Air closes the jaws of a small sprue gripper and a spring opens them. This part is the cylinder, and it joins the jaw head to the wrist. Depths are from the top face; x and y from the piston's axis.

- Top: a clamp flange, 26 x 40 mm, with M4 screws at x = -7, y = ±15.
- A plug closes the top: 20.9 mm diameter with an O-ring, 9 mm deep, with a rim 23.6 mm wide and 2 mm thick.
- Piston: 19.9 mm diameter. Its O-ring is centred at 21 mm when open; it travels 10 mm down.
- Stem: 7.92 mm diameter, leaves at the bottom and needs guiding.
- Spring: 16 mm diameter, stands on a floor at 64 mm.
- Jaw head at 76 mm: M4 screws at y = ±13.
- On the +y side: an M5 air elbow at 13 mm, and an M5 x 0.5 switch at 38.6 mm that looks at the piston.
- Pressure up to 0.7 MPa.

Cylinder and stem guide must line up, so both are cut in one set-up from the top, in a block of 6061 milled from bar. The block keeps the flange's 26 x 40 mm and is 76 mm tall. Hard anodising gives the O-ring and the stem a surface that lasts.

The bore has steps. It is 24 mm for the plug's rim, 21 mm down to 16 mm depth, then 20 mm to the floor. The air port opens into the 21 mm part, so the piston's seal goes in past the port without rubbing on its edge, and never reaches it at work.

Below the floor, 12 mm of 8 mm bore guides the stem. A 2.5 mm hole at 60 mm depth lets the spring's side breathe.

The thinnest wall beside the piston is 3 mm. Beside the 21 mm part, which holds pressure too, it is 2.5 mm; 0.7 MPa stresses it by about 3 MPa. The screws sit toward the ends of the 40 mm width, where there is metal. The jaw head's holes have 10 mm of thread, for screws that enter 8 mm. With 12 mm of thread, the drill for the screw at y = 13 would stop only 0.01 mm short of the breathing hole, and would break into it; with 10 mm, 2 mm of metal stays below the breathing hole. Grooves 2 mm deep run down both broad faces at y = ±12, outside the bore.

The model, in build123d:

```python
"""Gripper body. The port opens into the plug's wider bore, so the piston's seal passes clear of it.

The top face is at z = -34 and the bottom at z = -110; the piston's axis is Z.
"""

import math
from build123d import *

X, Y, Z = Vector(1, 0, 0), Vector(0, 1, 0), Vector(0, 0, 1)
CUT = Mode.SUBTRACT
PITCH = {3: 0.5, 4: 0.7, 5: 0.8, 6: 1, 8: 1.25, 10: 1.5, 12: 1.75, 16: 2}
FLUTE_W, FLUTE_DEEP = 2.4, 2  # the grooves on the gripper
CLAMP_Z = (-34, -3)
GRIPPER_X = 13
GRIPPER_Y = 20
BODY_END = -110
BORE = 20
BORE_END = -98
STEM_D = 8
BODY_SCREWS, HEAD_SCREW_Y, PORT_Z, SENSOR_Z = [(-7, -15), (-7, 15)], 13, -47, -72.6
BODY_FLUTES = (-12, 12)
HOLES = []  # the hole table: every drilled, tapped or bored hole enters it as it is modelled


def outline(*corners):
    """A sketch through corners (u, v) or (u, v, radius)."""
    points, runs = [Vector(c[0], c[1]) for c in corners], []
    for k, corner in enumerate(corners):
        p = points[k]
        if len(corner) < 3 or not corner[2]:
            runs.append([p])
            continue
        a, b = (points[k - 1] - p).normalized(), (points[(k + 1) % len(points)] - p).normalized()
        half = math.acos(a.dot(b)) / 2
        back = corner[2] / math.tan(half)
        runs.append([p + a * back, p + (a + b).normalized() * corner[2] * (1 / math.sin(half) - 1), p + b * back])
    edges = []
    for run, following in zip(runs, runs[1:] + runs[:1]):
        if len(run) == 3:
            edges.append(Edge.make_three_point_arc(*run))
        if (following[0] - run[-1]).length > 1e-6:
            edges.append(Edge.make_line(run[-1], following[0]))
    return Face(Wire(edges))


def rect(u0, u1, v0, v1, r=0):
    return outline((u0, v0, r), (u1, v0, r), (u1, v1, r), (u0, v1, r))


def on(axis, level, sketch):
    """A sketch laid across an axis: its (u, v) are (y, z) across X, (x, z) across Y and (x, y) across Z."""
    plane = Plane.YZ.offset(level) if axis == X else Plane.XZ.offset(-level) if axis == Y else Plane.XY.offset(level)
    return sketch.moved(plane.location)


def pad(axis, start, end, sketch, mode=Mode.ADD):
    return extrude(on(axis, start, sketch), abs(end - start), dir=axis * math.copysign(1, end - start), mode=mode)


def block(x0, x1, y0, y1, z0, z1, mode=Mode.ADD):
    return pad(Z, z0, z1, rect(x0, x1, y0, y1), mode)


def spun(profile, at=(0, 0, 0), way=Z):
    """The solid of a closed profile of (diameter, distance) about an axis."""
    face = on(Y, 0, outline(*[(c[0] / 2, *c[1:]) for c in profile]))
    return Solid.revolve(face, 360, Axis.Z).moved(Plane(at, z_dir=way).location)


def sink(kind, points, way, profile, **sizes):
    HOLES.extend(dict(kind=kind, at=tuple(p), way=tuple(way), **sizes) for p in points)
    add([spun([(0, profile[0][1]), *profile], p, way) for p in points], mode=CUT)


def drilled(points, way, d, depth, blind=False, countersink=0):
    mouth = [(countersink, 0), (d, (countersink - d) / 2)] if countersink else [(d, 0)]
    sink("drill", points, way, [*mouth, (d, depth), (0, depth + 0.3 * d * blind)], d=d, depth=depth, blind=blind, countersink=countersink)


def counterbored(points, way, d, depth):
    sink("counterbore", points, way, [(d, 0), (d, depth), (0, depth)], d=d, depth=depth, blind=True)


def tapped(points, way, d, depth, blind=True, pitch=None):
    pitch = pitch or PITCH[d]
    core, floor = round(d - pitch + 0.01, 1), depth + 2.5 * pitch
    end = [(core, depth), (core, floor), (0, floor + 0.3 * core)] if blind else [(0, depth)]
    sink("tap", points, way, [(d, 0), (d, depth), *end], d=d, depth=depth, blind=blind, pitch=pitch, core=core, floor=floor)


def bored(points, way, d, depth, blind=False, lead=0.5):
    """H7 seats with a lead-in."""
    mouth = [(d + 2 * lead, 0), (d, lead)] if lead else [(d, 0)]
    sink("bore", points, way, [*mouth, (d, depth), (0, depth)], d=d, depth=depth, blind=blind, lead=lead)


PLUG_BORE = BORE + 1

top, mouth = CLAMP_Z[0], PORT_Z - 3
with BuildPart() as part:
    block(-GRIPPER_X, GRIPPER_X, -GRIPPER_Y, GRIPPER_Y, BODY_END, top)
    counterbored([(0, 0, top)], -Z, PLUG_BORE + 3, 2)
    bored([(0, 0, top - 2)], -Z, PLUG_BORE, top - 2 - mouth, blind=True)
    bored([(0, 0, mouth)], -Z, BORE, mouth - BORE_END, blind=True, lead=0.4)
    bored([(0, 0, BORE_END)], -Z, STEM_D, BORE_END - BODY_END, lead=0)
    tapped([(x, y, top) for x, y in BODY_SCREWS], -Z, 4, 11)
    tapped([(0, y, BODY_END) for y in (-HEAD_SCREW_Y, HEAD_SCREW_Y)], Z, 4, 10)  # the drill's tip stays 2 below the breathing hole
    tapped([(0, GRIPPER_Y, PORT_Z)], -Y, 5, 13, blind=False)
    tapped([(0, GRIPPER_Y, SENSOR_Z)], -Y, 5, 13, blind=False, pitch=0.5)
    drilled([(0, GRIPPER_Y, BORE_END + 4)], -Y, 2.5, 13)
    for side in (-1, 1):
        for y in BODY_FLUTES:
            block(side * GRIPPER_X, side * (GRIPPER_X - FLUTE_DEEP), y - FLUTE_W / 2, y + FLUTE_W / 2, BODY_END, top, CUT)

result = part.part
```
